An operator swings a discharge gate through 100 degrees by a hand lever at either end of its shaft. One design must serve both sides. Datum: the lever's seat, 14 mm outside the machine's wall; outward positive.

- The shaft ends in a 12 mm square, which reaches 12 mm beyond the seat on the side with the disc springs, and 11.5 mm on the other, where the lever is clamped on a latch arm. An M6 end screw with a 17 mm washer holds the lever on.
- On one side a stack of disc springs, 31.5 mm across, presses against the seat and needs a full face.
- The gate's brake takes 8 N m to turn. The hand should need no more than 60 N for it.
- A careless pull may reach 200 N at the grip.
- A gloved hand must fit between grip and wall.
- Nothing further than 220 mm from the shaft's axis.
- Wet, with splashes of compound. 120 a year.

A grip that fits the hand, a blade that bends outward and a solid eye are awkward to cut from bar. At 120 a year a sand casting pattern pays, and A356 casts well and stands the wet.

The grip's middle is 165 mm from the axis, so 8 N m takes 49 N. The blade bends out by 30 degrees, which puts the grip's middle 84 mm outside the seat, with room for a gloved hand. The grip is 75 mm long and swells from 16 to 24 mm.

The blade is oval, 27 x 11 mm at the knee and narrower toward the grip. A 200 N pull in the turning direction gives about 47 N/mm², some 37 mm past the knee; a sideways pull gives about 90 N/mm² at the knee. As cast, A356 yields at about 85 N/mm², and that pull would bend the blade. The castings must therefore be heat treated to T6, which yields at 165 N/mm² or more.

The eye is 34 mm across, so it covers the disc springs, and 12 mm thick, as long as the longer square. Over the shorter one it stands 0.5 mm proud, so that the end screw clamps it on the latch arm. Its faces are milled and the square is broached. The lever is symmetrical about its parting plane, so the same casting fits both sides.

The model, in CadQuery:

```python
"""Lever. A casting, parted on y = 0."""

import math
import cadquery as cq


def sin(degrees):
    return math.sin(math.radians(degrees))


def cos(degrees):
    return math.cos(math.radians(degrees))


def tan(degrees):
    return math.tan(math.radians(degrees))


LEVER_THICK = 12
LEVER_EYE_D = 34
LEVER_KNEE = 22
LEVER_BEND = 28
LEVER_SPLAY = 30
EYE_OVAL, BLADE_OVALS = (32, 11), ((27, 11), (20.5, 11.5), (16, 13))  # wide, thick: in the eye, and evenly from the knee toward the grip
GRIP_FROM, GRIP_LENGTH, GRIP_NECK_D, GRIP_D, GRIP_EDGE = 111, 75, 16, 24, 7
SQUARE = 12


def along_blade(reach):
    """The plane across a lever's blade, so far beyond its knee."""
    x = LEVER_KNEE + LEVER_BEND * sin(LEVER_SPLAY) + reach * cos(LEVER_SPLAY)
    z = LEVER_THICK / 2 + LEVER_BEND * (1 - cos(LEVER_SPLAY)) + reach * sin(LEVER_SPLAY)
    return cq.Plane(origin=(x, 0, z), xDir=(0, 1, 0), normal=(cos(LEVER_SPLAY), 0, sin(LEVER_SPLAY)))


def lever_grip():
    """The grip, upright on its neck, with its far edge rounded."""
    lean = math.degrees(math.atan2((GRIP_D - GRIP_NECK_D) / 2, GRIP_LENGTH))
    setback = GRIP_EDGE / tan((90 - lean) / 2)
    return (
        cq.Workplane("XZ")
        .moveTo(0, 0)
        .lineTo(GRIP_NECK_D / 2, 0)
        .lineTo(GRIP_D / 2 - setback * sin(lean), GRIP_LENGTH - setback * cos(lean))
        .tangentArcPoint((GRIP_D / 2 - setback, GRIP_LENGTH), relative=False)
        .lineTo(0, GRIP_LENGTH)
        .close()
        .revolve(360, (0, 0), (0, 1))
    )


def lever_arm():
    middle, neck = LEVER_THICK / 2, along_blade(GRIP_FROM)
    wide, thick = BLADE_OVALS[0]
    root = (
        cq.Workplane("YZ", origin=(0, 0, middle))
        .ellipse(EYE_OVAL[0] / 2, EYE_OVAL[1] / 2)
        .workplane(offset=LEVER_KNEE)
        .ellipse(wide / 2, thick / 2)
        .loft()
    )
    knee = (
        cq.Workplane("YZ", origin=(LEVER_KNEE, 0, middle))
        .ellipse(wide / 2, thick / 2)
        .revolve(LEVER_SPLAY, (0, LEVER_BEND), (-1, LEVER_BEND))
    )
    blade = cq.Workplane(along_blade(0))
    for wide, thick in (*BLADE_OVALS, (GRIP_NECK_D, GRIP_NECK_D)):
        blade = blade.ellipse(wide / 2, thick / 2).workplane(offset=GRIP_FROM / len(BLADE_OVALS))
    blade = blade.loft()
    grip = cq.Workplane(obj=lever_grip().val().moved(neck.location))
    return root.union(knee).union(blade).union(grip)


lever = (
    lever_arm()
    .union(cq.Workplane("XY").circle(LEVER_EYE_D / 2).extrude(LEVER_THICK))
    .cut(cq.Workplane("XY").rect(SQUARE, SQUARE).extrude(LEVER_THICK))
)

result = lever
```
